Beside the right handle of a hand-guided tool sits a box for the operator's two thumb buttons. Datum: the handle's axis, and the tool's side face that the box lies on.

- An M10 handle screw passes through. The handle's spacer ring, 40 mm across, presses on the box 34 mm out from the tool.
- A 5 mm dowel stands 8 mm out of the tool, 13 mm ahead of the axis and 14 mm below it.
- A cover, 34 x 58 mm, closes the front 61 mm ahead, held by two M3 screws 50 mm apart. Its button reaches 10 mm inside.
- 46 mm ahead and 17 mm out: an M12 x 1 button on top and an M12 x 1.5 cable gland below.
- A stop rod with an M10 thread points backward, 16 mm below the axis and 17 mm out. It takes blows of 300 N.
- 20 a year, handled all day.

The box does two jobs: it is squeezed between tool and handle, and it houses switches. So I make it from one aluminium block, 81 x 34 x 58 mm, solid at the back and hollow at the front.

The pocket is milled 40 mm deep from the front and stops 21 mm ahead of the handle's axis, so the clamping force passes through solid metal. Its side walls are 4 mm. Top and bottom are 8 mm, which gives the button and the gland enough thread and leaves room for the cover's M3 screws.

The stop rod's thread is cut 17 mm deep into the solid back, with nearly 6 mm of metal between it and the handle's hole. A 300 N blow 16 mm below the axis tries to turn the box with 4.8 Nm. The dowel, 19 mm from the axis, holds that with 250 N.

Left plain, the rim of the back face would be sharp. Hands touch the box all day, so I give that rim a 0.5 mm chamfer, cut before anodising.

It takes three set-ups, a tapping jig and clear anodising.

CAD program (build123d, mm):

```python
"""Switch box. The origin is on the handle's axis, in the face that lies on the tool; x points ahead, y out from the tool, z up."""

from build123d import *

PITCH = {2.5: 0.45, 3: 0.5, 4: 0.7, 5: 0.8, 6: 1, 8: 1.25, 10: 1.5, 12: 1.75}
CLEAR = {2.5: 2.7, 3: 3.4, 4: 4.5, 5: 5.5, 6: 6.6, 8: 9, 10: 11, 12: 13}
CORE = {2.5: 2.05, 3: 2.5, 4: 3.3, 5: 4.2, 6: 5, 8: 6.8, 10: 8.5, 12: 10.2}
SPOT = {3: 6, 4: 8, 5: 9, 6: 11, 8: 15}  # counterbores
DOWEL_D = 5
BOX_REAR, BOX_FRONT, BOX_T = -20, 61, 34  # both ends from the handle's axis, and the thickness
BOX_H = 58
BOX_R = 3
BOX_EDGE = 0.5  # chamfer round the back face, for the hands
BOX_POCKET, BOX_WALL, BOX_END = 40, 4, 8  # inside of the switch box
BOX_DOWEL, BOX_BUTTON_X, COVER_PITCH = (13, -14), 46, 50  # places of the dowel, of button and gland, and the cover screws' pitch
REACH_STOP_Z = -16
REACH_STUD = 10
REACH_STUD_L = 14
X, Y, Z = Vector(1, 0, 0), Vector(0, 1, 0), Vector(0, 0, 1)
DOWN = (Align.CENTER, Align.CENTER, Align.MAX)


def on(point, outward=Z):
    """A place on a face, with its z pointing out of the face."""
    way = Vector(outward)
    return Location(Plane(Vector(point), x_dir=Y if abs(way.X) > 0.9 else X - way * way.X, z_dir=way))


def hole(d, depth):
    Cylinder(d / 2, depth, align=DOWN, mode=Mode.SUBTRACT)


def tapped_hole(size, depth):
    """A blind thread, drilled three pitches deeper."""
    hole(size, depth)
    hole(CORE[size], depth + 3 * PITCH[size])


def screw_hole(size, depth, sunk=0):
    hole(CLEAR[size], depth)
    if sunk:
        hole(SPOT[size], sunk)


def switch_pocket():
    with BuildSketch(Plane.YZ.offset(BOX_FRONT), mode=Mode.PRIVATE) as pocket:
        with Locations((BOX_T / 2, 0)):
            RectangleRounded(BOX_T - 2 * BOX_WALL, BOX_H - 2 * BOX_END, 6.5)
    return pocket.sketch


with BuildPart() as box:
    with BuildSketch(Plane.YZ.offset(BOX_REAR)):
        with Locations((BOX_T / 2, 0)):
            RectangleRounded(BOX_T, BOX_H, BOX_R)
    extrude(amount=BOX_FRONT - BOX_REAR)
    chamfer(box.edges().group_by(Axis.X)[0], BOX_EDGE)
    extrude(switch_pocket(), -BOX_POCKET, mode=Mode.SUBTRACT)
    with Locations(on((0, 0, 0), -Y)):
        screw_hole(10, BOX_T)
    with Locations(on((BOX_DOWEL[0], 0, BOX_DOWEL[1]), -Y)):
        hole(DOWEL_D, 9)
    with Locations(*[on((BOX_BUTTON_X, BOX_T / 2, side * BOX_H / 2), Z * side) for side in (1, -1)]):
        hole(12, BOX_END + 3)
    with Locations(*[on((BOX_FRONT, BOX_T / 2, side * COVER_PITCH / 2), X) for side in (-1, 1)]):
        tapped_hole(3, 6)
    with Locations(on((BOX_REAR, BOX_T / 2, REACH_STOP_Z), -X)):
        tapped_hole(REACH_STUD, REACH_STUD_L + 3)

result = box.part
```
